We need 3,000 lids a year for an earthed metal box, 178 x 230 mm outside, that sits in a dry panelboard; the lid must share the box's earth and carries the unit's 24 N weight when lifted by the housing on top. From the box's centre, x across and y along, the lid rests on the end walls, while the long walls stop 1.5 mm lower and hold M5 nuts at y ±35, 9 mm below the end walls' rim; the -x screws also hold a barrier. A plastic housing with a 173 x 227 mm base stands on it, drawn down from below by 4.2 mm screws at x ±60, y ±108; a cable passes at x 66, y 40 in a strain relief made for a 10 x 9 mm flatted hole in 1.6 mm sheet, and a ground wire rises past the +y end, 121 mm from the centre.

Four M5 screws share 24 N, 6 N each, so fit and earthing shape this lid more than strength does. It is 1.5 mm aluminium 5052-H32, which conducts to the box through the two +x screws, as the barrier under the other two heads is plastic, and suits the strain relief. Laser and press brake make it without special tooling.

The inside is 178.5 mm wide, 0.25 mm clear of each long wall. Outside, 181.5 x 240 mm leaves a flat top of 175.5 x 234 mm between the bends, so the housing's base sits wholly on flat metal. The +y flange ends 120 mm from the centre, 1 mm short of the ground wire.

The flanges are 24 mm deep and lap the long walls by 21 mm. Their screw holes are 6 mm for M5, since bending error shifts them against the nuts. The four housing holes lie in the flat top, where only the laser places them, so 4.5 mm is enough. The cable hole's two flats keep the strain relief from turning.

The part in FreeCAD (millimetres):

```python
"""Lid. Drawn with its flanges up, as it is bent; it is turned over about x."""

import FreeCAD as App
import Part
from FreeCAD import Vector

SHEET, BEND = 1.5, 1.5  # thickness, inside radius
BOX_H = 79.5
LID_W, LID_L, LID_H = 181.5, 240, 24
LID_TOP = BOX_H + SHEET
CORNER_GAP = 0.3  # between each end flange and the long flanges
LID_SCREW_Y, LID_SCREW_Z = 35, 70.5
RELIEF_AT, RELIEF_HOLE, RELIEF_FLATS = (66, 40), 10, 9  # strain relief of the signal harness
CLEAR_M4 = 4.5
LOOSE_M5 = 6
POSTS = [(x, y) for x in (-60, 60) for y in (-108, 108)]  # screws from under the lid


def block(width, length, height, x=0, y=0, z=0):
    """A box centred on x and y, standing on z."""
    return Part.makeBox(width, length, height, Vector(x - width / 2, y - length / 2, z))


def rounded_block(width, length, height, z, radius):
    """A block with its two lower edges along y rounded."""
    body = block(width, length, height, z=z)
    edges = [e for e in body.Edges
             if abs(e.CenterOfMass.z - z) < 1e-4 and abs(e.CenterOfMass.x) > width / 4]
    return body.makeFillet(radius, edges)


def channel(width, height, length):
    """A floor with two walls, bent from sheet. It runs along y."""
    outside = rounded_block(width, length, height, 0, BEND + SHEET)
    inside = rounded_block(width - 2 * SHEET, length, height, SHEET, BEND)
    return outside.cut(inside)


def tray(width, length, side_h, end_h):
    """Four walls with relieved corners; the long walls lap the ends."""
    r = BEND + SHEET
    sides = channel(width, side_h, length - 2 * r)
    ends = channel(length, end_h, width - 2 * r).rotated(Vector(0, 0, 0), Vector(0, 0, 1), 90)
    walls = []
    for s in (-1, 1):
        walls.append(block(SHEET, length, side_h - r, x=s * (width - SHEET) / 2, z=r))
        walls.append(block(width - 2 * (SHEET + CORNER_GAP), SHEET, end_h - r,
                           y=s * (length - SHEET) / 2, z=r))
    return sides.multiFuse([ends] + walls).removeSplitter()


lid = tray(LID_W, LID_L, LID_H, LID_H)

holes = [Part.makeCylinder(LOOSE_M5 / 2, 2 * LID_W,
                           Vector(-LID_W, y, LID_TOP - LID_SCREW_Z), Vector(1, 0, 0))
         for y in (-LID_SCREW_Y, LID_SCREW_Y)]
holes += [Part.makeCylinder(CLEAR_M4 / 2, 3 * SHEET, Vector(x, y, -SHEET)) for x, y in POSTS]

relief = Part.makeCylinder(RELIEF_HOLE / 2, 3 * SHEET, Vector(RELIEF_AT[0], -RELIEF_AT[1], -SHEET))
flats = block(2 * RELIEF_HOLE, RELIEF_FLATS, 3 * SHEET, RELIEF_AT[0], -RELIEF_AT[1], -SHEET)
holes.append(relief.common(flats))

result = lid.cut(holes)
Part.show(result)
```
